The innermost member of a three-axis test table holds a 200 mm cube of 10.5 kg. From the point where the axes cross, trunnions meet it 133 mm above and below, each with a 98 mm flange, a 40 mm spigot and eight M6 screws and a 6 mm dowel on a 78 mm circle; they must be in line. A 234 mm square payload plate seats 69 mm behind, on eight M5 screws spaced 109.5 mm and two 6 mm dowels. The cube reaches forward from that plate through the frame. In front, two balance bars, 32 × 188 mm, take M6 screws along lines 117 mm to each side, and a connector bracket takes two M3 screws 74 mm apart, 117 mm up. The cube's wires come down through the upper trunnion and out at the front into this bracket, where their earth lead takes an M4 screw. A lock arm takes two M5 screws at the back, 38 mm apart and 126 mm down. The frame turns inside a 165 mm radius with 12 N m at 1150 deg/s². Thirty are made yearly.

The frame must be stiff and light, with accurate faces on four sides. It is milled from a 24 kg aluminium block, which needs no pattern and leaves dense metal at every thread.

A 205 mm square bay passes the cube with 2.5 mm a side. Its 8 mm corner radii leave a sharp-edged cube only 0.2 mm, so the cube must be well centred. The body is 266 mm square, and its front corners turn at √(133² + 58²) = 145 mm, inside the 165 mm limit.

The top and bottom keep 30.5 mm of metal for the trunnions. The sides need less, so two pockets in each leave a 7.5 mm web, with a 40 mm hole in every pocket.

The rim under the payload plate is only 14.5 mm wide, just enough for the M5 threads. Gussets at 45 degrees tie it to the body. The trunnion seats are blind, with a 5.5 mm floor, so no hone passes through both. They are bored in one clamping, with the machine's table turned half round between them, and each is then honed to size from its own end. Their faces are ground, so that the axis runs true.

The model, in build123d:

```python
"""Inner frame."""

from dataclasses import dataclass
from math import cos, radians, sin, tan
from typing import NamedTuple
from build123d import *

LEAD_IN = 0.6
DRILL_POINT = 140
BOSS_END = 253
FRAME_HALF, FRAME_CUT, FRAME_FRONT, FRAME_BACK = 133, 19, -58, 57
BAY, BAY_R = 205, 8                                                   # takes the cube of 200 once the stop bar on the payload plate is off
LIP_HALF, LIP_R, PAYLOAD_FACE = 117, 8, 69
GUSSET_W, GUSSET_Z, TOP_GUSSET_W = 14, 80, 180
POCKET_Y, POCKET_FLOOR, POCKET_FROM, POCKET_TO, POCKET_R = 45, 110, 8, 119, 5
SIDE_HOLE_D, SIDE_HOLE_Z, RECESS_FROM, RECESS_DEEP = 40, 64, 56, 6
RIM_LINE, RIM_SCREW, RIM_SPARE, RIM_SLOT, RIM_SLOT_DEEP, FRAME_WELL = 117, 79, 47, (25, 10), 12, 25
TABLE_SCREW = 109.5
TABLE_PINS = [(TABLE_SCREW, -45), (-TABLE_SCREW, 45)]
BRACKET_SCREW = 37
FRAME_WAY_D, FRAME_WAY_X, FRAME_EARTH_X = 8, 5, 17.5
ARM_TOP = -119
ARM_UNDER = -133
ARM_SCREW_X = 19
RETAINER_SPIGOT = 3
HEAD = (30, 16, 22)
HEAD_GAP = 0.8


@dataclass(frozen=True)
class Drive:
    """One size of direct drive. Z runs along the shaft from the face that its flange is bolted to"""
    flange: tuple        # diameter, thickness
    flange_screws: tuple  # thread, circle
    spigot: float
    bore: float
    shoulder: float
    start: float         # of the first bearing
    bearing: tuple       # bore, outside, width
    lip: float           # bore of the shoulders that the outer rings bear on
    spacer: float
    nut: tuple           # outside, width, pitch
    journal: float
    end_screws: tuple    # thread, circle
    web: float
    motor: tuple         # outside, air gap's diameter, stack, coil heads, poles
    stack_at: float
    nose: tuple          # diameter, from, to
    body: float
    mount: tuple         # the housing's flange: from, to
    retainer: tuple      # outside, thread, circle
    encoder: tuple       # ring's diameter, its seat
    hub_top: float
    slip: tuple          # case's diameter, from, to; stub's diameter, its length; flange; circle

    top = property(lambda a: a.start + 2 * a.bearing[2] + a.spacer)
    thread_end = property(lambda a: a.top + a.nut[1] + 2)
    end = property(lambda a: a.thread_end + 4)
    floor = property(lambda a: a.top + RETAINER_SPIGOT)
    mount_d = property(lambda a: a.body + 22)
    mount_pcd = property(lambda a: a.body + 11)
    head_r = property(lambda a: a.encoder[0] / 2 + HEAD_GAP + HEAD[1] / 2)


INNER = Drive(flange=(98, 17), flange_screws=(6, 78), spigot=40, bore=26, shoulder=57, start=25, bearing=(50, 80, 16), lip=73, spacer=8,
             nut=(70, 11, 1.5), journal=46, end_screws=(4, 36), web=7, motor=(130, 90, 28, 7, 16), stack_at=89, nose=(100, 19, 54), body=140,
             mount=(BOSS_END - FRAME_HALF, BOSS_END - FRAME_HALF + 8), retainer=(108, 4, 92), encoder=(75, 86), hub_top=94, slip=(24, 50, 125, 12, 21, 48, 38))
DOWEL_D = 6
DOWEL_L = 16
DOWEL_TIGHT = 0.03
PITCH = {2.5: 0.45, 3: 0.5, 4: 0.7, 5: 0.8, 6: 1, 8: 1.25, 10: 1.5}
HANGS = (Align.CENTER, Align.CENTER, Align.MAX)


def polar(r, angle):
    return (r * cos(radians(angle)), r * sin(radians(angle)))


def circle_of(pcd, count, first=0):
    return [polar(pcd / 2, first + k * 360 / count) for k in range(count)]


def corners(x, y):
    return [(x, y), (-x, y), (-x, -y), (x, -y)]


def around(centres, points):
    return [(x + u, y + v) for x, y in centres for u, v in points]


def both_halves(points):
    return points + [(-x, y) for x, y in reversed(points)]


def octagon(half, cut):
    return both_halves([(half - cut, -half), (half, cut - half), (half, half - cut), (half - cut, half)])


def above(z):
    return Plane((0, 0, z), (1, 0, 0), (0, 0, 1))


def below(z):
    return Plane((0, 0, z), (1, 0, 0), (0, 0, -1))


def side(angle, r, z=0):
    """The upright face that looks toward angle, r from the middle; its y is up."""
    return Plane((*polar(r, angle), z), (*polar(1, angle + 90), 0), (*polar(1, angle), 0))


RIGHT, BACK, LEFT, FRONT = 0, 90, 180, 270


class Holes(NamedTuple):
    """A group of like holes, drilled into a face."""
    name: str
    face: Plane
    points: list
    d: float
    depth: float
    thread: tuple = ()     # size, depth
    bore: tuple = ()       # diameter, depth
    sink: float = 0
    ream: tuple = ()       # diameter, depth
    through: bool = False
    pitch: float = 0       # of a fine thread

    def places(self, lift=0):
        """Where a screw's head or a pin's middle lies, for each hole."""
        return [self.face.location * Pos(x, y, lift - (self.bore[1] if self.bore else 0)) for x, y in self.points]


def tapped(name, face, points, m, depth, through=False, drilled=0):
    return Holes(name, face, points, round(m - PITCH[m], 2 if m < 3 else 1), drilled or depth + (0 if through else 3 * PITCH[m]), thread=(m, depth), through=through or bool(drilled))


def plain(name, face, points, d, depth, through=True):
    return Holes(name, face, points, d, depth, through=through)


def reamed(name, face, points, d, depth, through=False):
    return Holes(name, face, points, round(d - 0.2, 1), depth + (0 if through else 1), ream=(d, depth), through=through)


def dowel_seat(face, points, tight=DOWEL_TIGHT):
    return reamed("dowels", face, points, DOWEL_D - tight, DOWEL_L / 2)


def drill(*groups):
    """Cuts groups of holes from the part that is being built."""
    for h in groups:
        r, deep = h.d / 2, h.depth + 0.2 * h.through
        size, step = h.thread or h.bore or h.ream or (h.d, 0)
        wide = size / 2
        if h.sink:
            wall = [(h.sink / 2, 0), (r, r - h.sink / 2), (r, -deep)]
        elif 0 < step < h.depth:
            wall = [(wide, 0), (wide, -step), (r, -step), (r, -deep)]
        else:
            wall = [(wide, 0), (wide, -deep)]
        tip = (0, -deep - r / tan(radians(DRILL_POINT / 2)))
        cutter = Solid.revolve(Face(Wire.make_polygon([(x, 0, z) for x, z in [(0, 0), *wall, tip]])), 360, Axis.Z)
        with Locations(h.face), Locations(*h.points):
            add(cutter, mode=Mode.SUBTRACT)


def outline(points, plane=Plane.XY, radii=()):
    """A sketch of one polygon; radii rounds its corners, all alike or each by its own."""
    radii = radii if isinstance(radii, (list, tuple)) else [radii] * len(points)
    with BuildSketch(plane) as sketch:
        Polygon(*points, align=None)
        for point, r in zip(points, radii):
            if r:
                fillet(sketch.vertices().sort_by_distance((*point, 0))[0], r)
    return sketch.sketch


def tapered(sketch, plane, height, angle):
    """The sketch, drawn on plane and raised from it, with its sides leaning in by angle."""
    with BuildPart() as part:
        extrude(plane * sketch, height, dir=plane.z_dir)
        draft([f for f in part.faces() if abs(f.normal_at().dot(plane.z_dir)) < 0.5], plane, angle)
    return part.part


def bore(face, d, depth, lead=LEAD_IN):
    """A round seat with a lead-in, cut into a face of the part that is being built."""
    with Locations(face):
        Cylinder(d / 2, depth, align=HANGS, mode=Mode.SUBTRACT)
        if lead:
            Cone(d / 2, d / 2 + lead, lead, align=HANGS, mode=Mode.SUBTRACT)


def flange_points(a):
    return circle_of(a.flange_screws[1], 8, 22.5)


def dowel_point(a):
    return [(a.flange_screws[1] / 2, 0)]


FRAME_FACE, TABLE_FACE = side(FRONT, -FRAME_FRONT), side(BACK, PAYLOAD_FACE)
FRAME_ENDS, FRAME_SIDES = [above(FRAME_HALF), below(-FRAME_HALF)], [side(RIGHT, FRAME_HALF), side(LEFT, FRAME_HALF)]
BARS, RIMS = [(-RIM_LINE, 0), (RIM_LINE, 0)], [(0, RIM_LINE), (0, -RIM_LINE)]
BAR_SCREWS, BAR_SPARES = [(0, k * RIM_SCREW) for k in (-1, 0, 1)], [(0, -RIM_SPARE), (0, RIM_SPARE)]
BRACKET_SCREWS = [(-BRACKET_SCREW, 0), (BRACKET_SCREW, 0)]
TABLE_SCREWS = [(i * TABLE_SCREW, j * TABLE_SCREW) for i in (-1, 0, 1) for j in (-1, 0, 1) if i or j]
ARM_SCREWS = [(s * ARM_SCREW_X, (ARM_TOP + ARM_UNDER) / 2) for s in (-1, 1)]
GUSSET = PAYLOAD_FACE - FRAME_BACK
FRAME_EARTH = tapped("earth screw", FRAME_FACE, [(FRAME_EARTH_X, RIM_LINE)], 4, 8)
FRAME_HOLES = [
    tapped("balance bars", FRAME_FACE, around(BARS, BAR_SCREWS + BAR_SPARES) + corners(RIM_SCREW, RIM_LINE - 1), 6, 15),
    tapped("connector bracket", FRAME_FACE, around(RIMS, BRACKET_SCREWS), 3, 8),
    plain("cable ways", FRAME_FACE, around(RIMS, circle_of(2 * FRAME_WAY_X, 2)), FRAME_WAY_D, -FRAME_FRONT - 8, through=False), FRAME_EARTH,
    dowel_seat(TABLE_FACE, TABLE_PINS),
    tapped("payload plate", TABLE_FACE, TABLE_SCREWS, 5, 13), tapped("lock arm", side(BACK, FRAME_BACK), ARM_SCREWS, 5, 9.5),
    *[h for face in FRAME_ENDS for h in (tapped("trunnion", face, flange_points(INNER), 6, 17, drilled=FRAME_HALF - BAY / 2), dowel_seat(face, dowel_point(INNER)))]]


def lip_plan():
    """The rim that carries the payload plate, with three gussets a side and a wide one on top."""
    with BuildSketch() as plan:
        RectangleRounded(2 * LIP_HALF, 2 * LIP_HALF, LIP_R)
        with GridLocations(0, GUSSET_Z, 1, 3):
            Rectangle(2 * (LIP_HALF + GUSSET), GUSSET_W)
        Rectangle(TOP_GUSSET_W, LIP_HALF + GUSSET, align=(Align.CENTER, Align.MIN))
        fillet([v for v in plan.vertices() if abs(max(abs(v.X), v.Y) - LIP_HALF) < 1e-6 and min(abs(v.X), abs(v.Y)) < LIP_HALF - 2 * LIP_R], POCKET_R)
    return plan.sketch


def side_pockets():
    with BuildSketch() as pockets:
        with Locations(*[(0, s * (POCKET_FROM + POCKET_TO) / 2) for s in (-1, 1)]):
            RectangleRounded(2 * POCKET_Y, POCKET_TO - POCKET_FROM, POCKET_R)
    return pockets.sketch


def end_recesses():
    with BuildSketch() as recesses:
        with Locations(*[(s * (RECESS_FROM + 45), 0) for s in (-1, 1)]):
            RectangleRounded(90, 2 * POCKET_Y, POCKET_R)
    return recesses.sketch


with BuildPart() as part:
    extrude(outline(octagon(FRAME_HALF, FRAME_CUT), FRAME_FACE), FRAME_FRONT - FRAME_BACK)
    with BuildPart():
        extrude(TABLE_FACE * lip_plan(), -GUSSET)
        add(tapered(outline(corners(LIP_HALF + GUSSET, LIP_HALF + GUSSET)), side(BACK, FRAME_BACK), GUSSET, 45), mode=Mode.INTERSECT)
    with BuildSketch(FRAME_FACE):
        RectangleRounded(BAY, BAY, BAY_R)
    extrude(amount=FRAME_FRONT - PAYLOAD_FACE, mode=Mode.SUBTRACT)
    with BuildSketch(FRAME_FACE), Locations(*RIMS):
        SlotOverall(*RIM_SLOT)
    extrude(amount=-RIM_SLOT_DEEP, mode=Mode.SUBTRACT)
    for face in FRAME_SIDES:
        extrude(face * side_pockets(), POCKET_FLOOR - FRAME_HALF, mode=Mode.SUBTRACT)
        with BuildSketch(face), Locations((0, SIDE_HOLE_Z), (0, -SIDE_HOLE_Z)):
            Circle(SIDE_HOLE_D / 2)
        extrude(amount=BAY / 2 - FRAME_HALF - 1, mode=Mode.SUBTRACT)
    for face in FRAME_ENDS:
        extrude(face * end_recesses(), -RECESS_DEEP, mode=Mode.SUBTRACT)
        bore(face, INNER.spigot, FRAME_WELL)
    drill(*FRAME_HOLES)

result = part.part
```
